An optical encoder's circuit board needs a support in the back of a motor. Heights are from the floor of the motor's recess, which is 48.0 mm across and 2 mm deep.

The board's underside sits at height 8. It has three M2 screws at radius 20.4 (60°, then every 120°) and two 2.0 mm locating holes at the same radius, at 110° and 330°. Its sensor reads tracks with a 0.03 mm pitch, so it has to land in the same place each time. Three M2.5 screws at radius 21 (15°, then every 120°) go down into the motor. Inside stands a dust ring, 35 mm across, glued to the floor, with a key at 270° and two wires that leave at 90° as far as radius 20; both are under 4 mm wide. Loads are small. Make it for 3,000 motors a year.

Position is everything here, so one piece carries both the fit in the recess and the fit of the board. It is die-cast in A380, with posts drafted upward; then the pilot and the seats are machined.

The pilot is turned to 47.98 mm, 0.02 under the recess. Three posts, 4.4 mm at the top, are milled to height 8 and tapped M2, with 1.2 mm of wall round the thread. Two thinner posts end in pegs, 1.97 mm across and 1 mm high, which place the board; the screws only hold it down.

The ring that joins them is 2 mm thick, level with the edge of the recess, and bored 35.2 mm for the dust ring. Notches 4 mm wide at 90° and 270° reach radius 20.5, for the wires and the key.

CAD program (build123d, mm):

```python
"""Encoder base."""

from functools import cache
from math import cos, radians, sin, tan
from build123d import *

LEAD_IN = 0.3  # on the pilot's lower edge and the pegs' ends
STOCK = 0.4  # on the machined faces of the casting
SHIELD_DRAFT = 1.5
BOSS_DRAFT = 4
CLEAR = {2: 2.3, 2.5: 2.9, 3: 3.4, 4: 4.5}
BRAKE_R = 21
BRAKE_SCREW_ANGLE = 75
FLOOR_AT = 69.5
BASE_SCREW_ANGLE = BRAKE_SCREW_ANGLE - 60
BASE_D, BASE_BORE, BASE_T, BASE_NOTCH_W, BASE_NOTCH_R = 47.98, 35.2, 2, 4, 20.5
POST_R, POST_D, POST_ANGLE, BOARD_AT = 20.4, 4.4, 60, 77.5
PEG_POST_D = 3.4
BOARD_PEG_D = 1.97
BOARD_PEG_L = 1
BOARD_PEG_ANGLES = (110, 330)
EMITTER_ANGLE = 90
FOOT = (Align.CENTER, Align.CENTER, Align.MIN)


def polar(radius, angle):
    return radius * cos(radians(angle)), radius * sin(radians(angle))


def lean(length, angle):
    """How far a drafted face moves over a length."""
    return length * tan(radians(angle))


def polygon(*corners):
    """A sketch through corners of (x, y) or (x, y, radius)."""
    points = [Vector(*p[:2]) for p in corners]
    if sum(a.cross(b).Z for a, b in zip(points, points[1:] + points[:1])) < 0:
        return polygon(*corners[::-1])
    turns = []
    for before, point, after, corner in zip(points[-1:] + points[:-1], points, points[1:] + points[:1], corners):
        back, on = (before - point).normalized(), (after - point).normalized()
        radius, half = corner[2] if len(corner) == 3 else 0, radians(back.get_angle(on)) / 2
        turns.append([point + back * radius / tan(half), point + (back + on).normalized() * (radius / sin(half) - radius), point + on * radius / tan(half)] if radius else [point])
    edges = []
    for turn, following in zip(turns, turns[1:] + turns[:1]):
        if len(turn) == 3:
            edges.append(Edge.make_three_point_arc(*turn))
        if (following[0] - turn[-1]).length > 1e-6:
            edges.append(Edge.make_line(turn[-1], following[0]))
    return Face(Wire(edges))


def turned(*profile, mode=Mode.ADD, arc=360):
    """Revolves a profile of (radius, z) or (radius, z, corner radius) about z."""
    revolve(Plane.XZ * polygon(*profile), Axis.Z, arc, mode=mode)


POST_H = BOARD_AT - FLOOR_AT
BOARD_PEGS = [polar(POST_R, angle) for angle in BOARD_PEG_ANGLES]


@cache
def encoder_base_casting():
    rim, bore, height = BASE_D / 2 + STOCK, BASE_BORE / 2, BASE_T + STOCK
    with BuildPart() as base:
        turned((bore, -STOCK), (rim + lean(height, BOSS_DRAFT), -STOCK), (rim, BASE_T), (bore + lean(height, BOSS_DRAFT), BASE_T))
        with PolarLocations(POST_R, 3, POST_ANGLE):
            Cone(POST_D / 2 + lean(POST_H, SHIELD_DRAFT), POST_D / 2, POST_H + STOCK, align=FOOT)
        with Locations(*BOARD_PEGS):
            Cone(PEG_POST_D / 2 + lean(POST_H, SHIELD_DRAFT), PEG_POST_D / 2, POST_H + BOARD_PEG_L, align=FOOT)
        # notches for the two wires and for the dust ring's key
        with BuildSketch(Plane.XY.offset(-STOCK)):
            RectangleRounded(2 * BASE_NOTCH_R, BASE_NOTCH_W, 1, rotation=EMITTER_ANGLE)
        extrude(amount=height, taper=-BOSS_DRAFT, mode=Mode.SUBTRACT)
    return base.part


rim, peg = BASE_D / 2, BOARD_PEG_D / 2
with BuildPart() as board_peg:
    turned((0, 0), (peg, 0), (peg, BOARD_PEG_L - LEAD_IN), (peg - LEAD_IN, BOARD_PEG_L), (0, BOARD_PEG_L))
with BuildPart() as base:
    add(encoder_base_casting())
    turned((0, 0), (rim - LEAD_IN, 0), (rim, LEAD_IN), (rim, POST_H), (0, POST_H), mode=Mode.INTERSECT)
    with Locations(*[(*place, POST_H) for place in BOARD_PEGS]):
        add(board_peg.part)
    with PolarLocations(POST_R, 3, POST_ANGLE):
        Hole(2 / 2)
    with PolarLocations(BRAKE_R, 3, BASE_SCREW_ANGLE):
        Hole(CLEAR[2.5] / 2)

result = base.part
```
